The cutter of a robotic mower is a level disc that carries three small swinging blades, and this is the disc.

Datum: the shaft's axis, at the lower face of the hub; z up, in mm.
- Hub: flange 44 across, with a spigot 16 across and 3 long below it. Three M4 threads on a circle of 32, at 30°, 150° and 270°.
- Blades: they swing on M4 shoulder screws put in from below, 65 from the axis, at 0°, 120° and 240°. The screws' seats lie at z −3, and their thread is 6 long.
- A guard surrounds it, 95 from the axis inside. Its roof is at least 11 up.
- Speed 2,800 rpm, torque up to 0.5 N m. Each blade with its screw pulls outward with about 30 N. Blades hit stones and twigs.
- Wet grass. Blades are changed many times. 50,000 a year.

At 2,800 rpm the disc should be light and stiff, and it has to survive stones. I mould it in glass-filled nylon, 152 mm across with a 3 mm web. A raised rim, 7 mm high, and six ribs on the upper side stiffen it. The underside stays flat, so the blades can swing right under it.

The pivots lie on three of the ribs, which take the blades' 30 N towards the hub. Each has a boss 8 mm high with a 5.6 mm hole for a heat-set M4 brass insert. Screws cut straight into plastic would be worn out after a few blade changes.

A 16.1 mm hole centres the disc on the hub's spigot, so the three screws in 4.3 mm holes needn't. At 0.5 N m each of them carries only 0.5 / (3 × 0.016) = 10 N. The ribs begin 25 mm from the axis, just outside the hub's flange, which lies flat on the web.

CAD program (CadQuery, mm):

```python
"""Disc. Its underside is at z = 0 here, which is z -3 in the brief; the hub's flange lies on the web at z = 3."""

import math
import cadquery as cq

WALL = 3  # the web
DRAFT = 1
CORE_DRAFT = 0.6  # ribs
CLEAR = 4.3
INSERT_HOLES = {4: 5.6, 6: 8}  # for heat-set inserts, by their thread
DISC_RADIUS = 76
BLADE_CIRCLE = 65
HUB_SPIGOT = (16, 3)
HUB_SCREWS = 32


def slope(angle):
    return math.tan(math.radians(angle))


disc = (
    cq.Workplane("XZ")
    .polyline([
        (HUB_SPIGOT[0] / 2 + 0.05, 0),
        (DISC_RADIUS, 0),
        (DISC_RADIUS - 0.2, 7),
        (DISC_RADIUS - 2.2, 7),
        (DISC_RADIUS - 2.4, WALL),
        (HUB_SPIGOT[0] / 2 + 0.05, WALL),
    ])
    .close()
    .revolve(360, (0, 0), (0, 1))
)

# ribs, 1.8 thick at the tip
rib_start, rib_end, rib_height = 25, DISC_RADIUS - 1.2, 6.5 - WALL
flare = 2 * rib_height * slope(CORE_DRAFT)
ribs = (
    cq.Workplane("XY", origin=(0, 0, WALL))
    .polarArray((rib_start + rib_end) / 2, 0, 360, 6)
    .rect(rib_end - rib_start + flare, 1.8 + flare)
    .extrude(rib_height, taper=CORE_DRAFT)
)

boss_height = 8 - WALL
boss = cq.Solid.makeCone(11.5 / 2 + boss_height * slope(DRAFT), 11.5 / 2, boss_height)
pivots = (
    cq.Workplane("XY", origin=(0, 0, WALL))
    .polarArray(BLADE_CIRCLE, 0, 360, 3)
    .eachpoint(boss, combine=True)
)

insert_holes = (
    cq.Workplane("XY")
    .polarArray(BLADE_CIRCLE, 0, 360, 3)
    .circle(INSERT_HOLES[4] / 2)
    .extrude(8)
)
screw_holes = (
    cq.Workplane("XY")
    .polarArray(HUB_SCREWS / 2, 30, 360, 3)
    .circle(CLEAR / 2)
    .extrude(WALL)
)

result = disc.union(ribs).union(pivots).cut(insert_holes).cut(screw_holes)
```
